Design the shield that catches sparks from a cutting disc on a small chop stand. It supplements the grinder's own guard, which stays on.

Interfaces and conditions, with the fixing axis as datum:
- It is held on a 6 mm rod parallel to the disc's spindle, between two M6 washers and nuts; up to 30 mm of rod is free for it.
- In use the disc's centre is 84 mm from the rod, forward and below; the guard can be locked at any angle on the rod.
- Discs are up to 125 mm in diameter and must clear it by at least 10 mm.
- It should close the outer side and the upper front of the disc, and leave the work in view.
- Hot sparks strike it all day, and it gets an occasional 20 N knock.
- 20,000 a year.

Sparks rule out ordinary plastics, while the curved shape and the volume favour moulding. PC-ABS in a V0 grade is tough and does not keep burning.

The shield is a 2.4 mm side wall with a 20 mm deep rim. The rim runs straight from the fixing for 54 mm, then curves at 94 mm radius through 95°. The guard is turned until the straight part passes about 76 mm from the disc's centre, so a 62.5 mm disc radius leaves some 13 mm.

The hub is 13.6 mm across and uses the full 30 mm of rod, 20 mm on the rim's side and 10 mm on the other, so the nuts hold it upright. Its bore tapers from 6.9 to 6.3 mm for the core pin.

Three ribs fan out from the hub over the outer face and carry a knock from the wall into the rod. They sink to nothing at their ends, and the inside stays smooth.

The model, in FreeCAD:

```python
"""Guard."""

import math

import FreeCAD as App
import Part
from FreeCAD import Vector

ROD_D = 6
GUARD_T, GUARD_H, GUARD_R, GUARD_SWEEP = 2.4, 20, 94, 95
GUARD_BACK = 54
GUARD_HUB = 7
GUARD_BOSS = 10
GUARD_RIBS = [(-14, 90), (-37, 90), (-62, 52)]  # angle and length, on the far side

centre = Vector(GUARD_BACK, GUARD_HUB - GUARD_R, 0)
sweep = math.radians(GUARD_SWEEP)
tip = centre + Vector(GUARD_R * math.sin(sweep), GUARD_R * math.cos(sweep), 0)

# the wall and the rim in section, straight at the back and then round the centre
slope = math.tan(math.radians(1))
section = [
    (0, 0),
    (GUARD_R, 0),
    (GUARD_R - GUARD_H * slope, GUARD_H),
    (GUARD_R - GUARD_T + GUARD_H * slope, GUARD_H),
    (GUARD_R - GUARD_T + GUARD_T * slope, GUARD_T),
    (0, GUARD_T),
]
points = [centre + Vector(0, y, z) for y, z in section]
profile = Part.Face(Part.makePolygon(points + points[:1]))
guard = profile.extrude(Vector(-2 * GUARD_BACK, 0, 0))
guard = guard.fuse(profile.revolve(centre, Vector(0, 0, -1), 180)).removeSplitter()


def drafted(base, height):
    """Prism on a convex, counterclockwise base, its sides leaning in by the slope."""
    top = []
    for i, point in enumerate(base):
        a = (point - base[i - 1]).normalize()
        b = (base[(i + 1) % len(base)] - point).normalize()
        inset = (b - a) * (height * slope / a.cross(b).z)
        top.append(point + inset + Vector(0, 0, height))
    loops = [base, top]
    for i in range(len(base)):
        loops.append([base[i - 1], base[i], top[i], top[i - 1]])
    faces = [Part.Face(Part.makePolygon(loop + loop[:1])) for loop in loops]
    return Part.makeSolid(Part.makeShell(faces))


# the drafted outline, as two convex pieces that meet at the inner corner
corner = Vector(60, -58, 0)
end = tip - Vector(21, 7, 0)
beyond = tip + Vector(21, 7, 0)
inside = corner - (end - corner) * 0.3
outline = drafted(
    [Vector(x, y, 0) for x, y in [(5, 16), (-5, -2), (14, -47), (198, -91), (198, 16)]],
    GUARD_H + 1,
)
outline = outline.fuse(
    drafted([inside, end, beyond, Vector(beyond.x, inside.y, 0)], GUARD_H + 1)
).removeSplitter()
guard = guard.common(outline)

for height, direction in ((GUARD_H, 1), (GUARD_BOSS, -1)):
    hub = Part.makeCone(
        GUARD_HUB - 0.2,
        GUARD_HUB - 0.2 - height * slope,
        height,
        Vector(0, 0, 0),
        Vector(0, 0, direction),
    )
    guard = guard.fuse(hub).removeSplitter()

for angle, reach in GUARD_RIBS:
    wires = []
    for length, width, z in ((reach, 2, 0), (2 * GUARD_HUB, 1.4, 0.5 - GUARD_BOSS)):
        wires.append(
            Part.makePolygon(
                [
                    Vector(0, -width / 2, z),
                    Vector(length, -width / 2, z),
                    Vector(length, width / 2, z),
                    Vector(0, width / 2, z),
                    Vector(0, -width / 2, z),
                ]
            )
        )
    rib = Part.makeLoft(wires, True, True)
    guard = guard.fuse(rib.rotated(Vector(0, 0, 0), Vector(0, 0, 1), angle)).removeSplitter()

bore_r = ROD_D / 2 + 0.45
bore_h = GUARD_BOSS + GUARD_H
bore = Part.makeCone(
    bore_r,
    bore_r - bore_h * math.tan(math.radians(0.6)),
    bore_h,
    Vector(0, 0, -GUARD_BOSS),
)
result = guard.cut(bore).removeSplitter()
Part.show(result)
```
